The rear wall of a machine enclosure is a welded frame of 40 mm square tube with a 2 mm sheet on its back. This part is the crossbar between the two posts, whose inner faces are 1,276 mm apart, and its middle lies 400 mm above the table. A hook for a 14.5 kg fume extractor is bolted to it through the sheet with two M6 screws, 55 mm either side of the centre. The extractor hangs 237 mm behind the frame, and its wheels lean on the sheet 330 mm lower. Two 25 mm braces rise to the bar's front, 588 mm either side of centre. The bar's inside can't be reached once welded. Sixty a year.

First the load. The extractor weighs 142 N, and because its wheels lean on the sheet, its overhang becomes a straight pull of 142 x 237 / 330 = 102 N. Taken as a simple beam over 1,276 mm, the bar sees about 12 MPa from the weight and 9 from the pull. A 40 x 40 x 2 mm tube of 6061-T6 carries that easily, even softened by welding, and it is flush with the posts on both faces.

It is sawn square to 1,276 mm and welded between them. The holes are drilled after welding, so they match the sheet however the frame has drawn. Only a 3 mm pilot for one of the hook's screws is drilled before: the posts shut the bar's ends, and without a vent the hot air inside would blow through the last of the weld. The 9.1 mm hole later swallows it.

A nut can't be held inside, so the hook's screws go into M6 rivet nuts, in 9.1 mm holes that are countersunk to let the sheet lie flat. Two 4.1 mm holes, 230 mm either side of centre, take the sheet's rivets.

CAD program (build123d, mm):

```python
"""Wall rail."""

from build123d import *

HOOD_W = 1450
BAR = 40
BAR_WALL = 2
SKIN = 2
SIDE = HOOD_W / 2
INNER = SIDE - BAR  # half the width inside the frame of the hood that slides over this wall
RIVET_HOLE = 4.1
SEAL_GAP = 5
TUBE_WALL = 3
THICK_WALL = 4
LIGHT_WALL = 2.5
TUBE_CORNER = {THICK_WALL: 8, TUBE_WALL: 6, LIGHT_WALL: 5, BAR_WALL: 0.5}  # outside radius of rolled steel and of extruded aluminium
BAFFLE_Y = INNER - SKIN - SEAL_GAP
REAR_RAIL_Z = 1370
REAR_RIVET_Y = 230
HOOK_BOLT_Y = 55
RIVET_NUT = {5: (7.1, 7.9, 9.8, 5.5), 6: (9.1, 9.9, 11.2, 6.5), 8: (11.1, 12, 12.9, 8)}  # hole, head, length as set, thread
X = Vector(1, 0, 0)
UP = (Align.CENTER, Align.CENTER, Align.MIN)
CUT = Mode.SUBTRACT


def facing(at, way):
    return Plane(origin=tuple(at), z_dir=tuple(way)).location


def block(xs, ys, zs, mode=Mode.ADD, r=0, along=Axis.Z):
    """A box between the given limits, its edges along one axis rounded by r."""
    with BuildPart(mode=Mode.PRIVATE) as box:
        Box(abs(xs[1] - xs[0]), abs(ys[1] - ys[0]), abs(zs[1] - zs[0]))
        if r:
            fillet(box.edges().filter_by(along), r)
    add(Pos(sum(xs) / 2, sum(ys) / 2, sum(zs) / 2) * box.part, mode=mode)


def about(size):
    return -size / 2, size / 2


def rods(d, spots, way, length, mode=Mode.ADD):
    with Locations(*[facing(spot, way) for spot in spots]):
        Cylinder(d / 2, length, align=UP, mode=mode)


def holes(d, spots, way, depth):
    rods(d, spots, way, depth, CUT)


def nut_seats(d, spots, way, wall):
    """Holes for rivet nuts, countersunk so that their heads lie flush."""
    hole, head = RIVET_NUT[d][:2]
    holes(hole, spots, way, wall)
    with Locations(*[facing(spot, way) for spot in spots]):
        Cone(head / 2, hole / 2, (head - hole) / 2, align=UP, mode=CUT)


def tube(size, wall):
    """A rectangular tube about the origin, open along its longest side."""
    k, r = size.index(max(size)), TUBE_CORNER[wall]
    along = (Axis.X, Axis.Y, Axis.Z)[k]
    block(*map(about, size), r=r, along=along)
    block(*(about(v + 2 if n == k else v - 2 * wall) for n, v in enumerate(size)), CUT, max(0, r - wall), along)


REAR_RAIL_RIVETS = (-REAR_RIVET_Y, REAR_RIVET_Y)
HOOK_BOLTS = [(s * HOOK_BOLT_Y, REAR_RAIL_Z) for s in (-1, 1)]


def wall_rail(length, z=0):
    tube((BAR, length, BAR), BAR_WALL)
    holes(RIVET_HOLE, [(BAR / 2, y, z) for y in REAR_RAIL_RIVETS], -X, BAR_WALL)


with BuildPart() as bar:
    wall_rail(2 * (BAFFLE_Y - BAR))
    nut_seats(6, [(BAR / 2, y, 0) for y, z in HOOK_BOLTS], -X, BAR_WALL)

result = bar.part
```
